The robot slides an arm along each side of a tote to fetch it. Totes don't always stand straight, so each arm needs a tip that steers the tote in between them.

The datum is the centre of the gripping finger's spindle, x out along the arm, y away from the tote. You mount on an aluminium block whose end face is at x = 11, from y = -17 to 21 and z = ±19. The spindle ends in that face, in a 12 mm bore, and turns. The finger itself swings through the space up to x = 5. The arm's tote-side face is at y = -23, and a well-placed tote runs 12 mm away from it. A tote may stand 20 mm off to one side. The push is at most 185 N.

It mustn't scratch totes. Worn ones get replaced on site. 600 a year.

The tip needs a slope, a lip round the block's corner and sunk screws, all in a piece about 40 mm across. At 600 a year it doesn't pay for a mould, so it is printed in PA12, which slides on plastic totes without marking them.

The working face starts at y = -23.5, half a millimetre proud of the arm, so the tote touches nylon before metal. From there it slopes 15 mm outward over 25.5 mm of length, about 30°. Its end is then some 26 mm clear of a well-placed tote, enough for one standing 20 mm off.

The lip reaches back to x = 6, which leaves 1 mm to the swinging finger. A shallow 13 mm recess clears the turning spindle.

Two M3 screws at z = ±13 hold it from the front. Their heads sit in deep bores on 5 mm of nylon, out of the tote's way and easy to reach.

The part in build123d (millimetres):

```python
"""Arm nose."""

import math
from build123d import *

UP = (0, 0, 1)
DOWN = (0, 0, -1)
AHEAD = (1, 0, 0)
CUT = Mode.SUBTRACT
FREE = {3: 3.4, 4: 4.5, 5: 5.5, 6: 6.6, 8: 9, 10: 11, 12: 13.5}
INNER_Y = 212
INNER_T = 6
FINGER_Y = INNER_Y + 23
FINGER_T = 10
FINGER_MOTOR_X = -14.5
NOSE_L, NOSE_FLARE, NOSE_SEAT, NOSE_SCREWS = 22, 15, 5, [(0, -13), (0, 13)]


def sin(angle):
    return math.sin(math.radians(angle))


def cos(angle):
    return math.cos(math.radians(angle))


def at(origin, z=UP, x=None):
    return Plane(origin, x_dir=x or (AHEAD if abs(Vector(z).X) < 1e-6 else None), z_dir=z).location


def outline(*points, mode=Mode.ADD):
    """A polygon through (x, y), or (x, y, radius) where the corner is rounded."""
    spots, turns = [Vector(p[0], p[1]) for p in points], []
    for k, (here, point) in enumerate(zip(spots, points)):
        a, b = (spots[k - 1] - here).normalized(), (spots[(k + 1) % len(spots)] - here).normalized()
        r, half = point[2] if len(point) > 2 else 0, a.get_angle(b) / 2
        leg = r * cos(half) / sin(half)
        turns.append((here + a * leg, here + (a + b).normalized() * (r / sin(half) - r), here + b * leg) if r else (here,))
    edges = []
    for turn, following in zip(turns, turns[1:] + turns[:1]):
        edges += [Edge.make_three_point_arc(*turn)] if len(turn) > 1 else []
        edges += [Edge.make_line(turn[-1], following[0])] if (turn[-1] - following[0]).length > 1e-6 else []
    add(Face(Wire(edges)), mode=mode)


def rods(d, length, points, along=UP, mode=Mode.ADD):
    with Locations(*[at(p, along) for p in points]):
        Cylinder(d / 2, length, align=(Align.CENTER, Align.CENTER, Align.MIN), mode=mode)


def drill(d, depth, points, along=DOWN):
    rods(d, depth, points, along, CUT)


FINGER_BLOCK = (FINGER_MOTOR_X, 11, INNER_Y + INNER_T - FINGER_Y, 21, -19, 19)
FINGER_BUSH_D = 12

_, face, inside, outside, _, top = FINGER_BLOCK
root, lane = FINGER_T / 2 + 1, INNER_Y - FINGER_Y - 0.5
with BuildPart() as nose:
    with BuildSketch():
        outline((root, lane), (root + 1.5, lane, 3), (face + NOSE_L, lane + NOSE_FLARE, 2), (face + 2, outside - 4), (face, outside - 4), (face, inside), (root, inside))
    extrude(amount=top, both=True)
    drill(FINGER_BUSH_D + 1, 1, [(face, 0, 0)], AHEAD)  # clears the spindle
    drill(FREE[3], NOSE_L, [(face, y, z) for y, z in NOSE_SCREWS], AHEAD)
    drill(6.2, NOSE_L, [(face + NOSE_SEAT, y, z) for y, z in NOSE_SCREWS], AHEAD)

result = nose.part
```
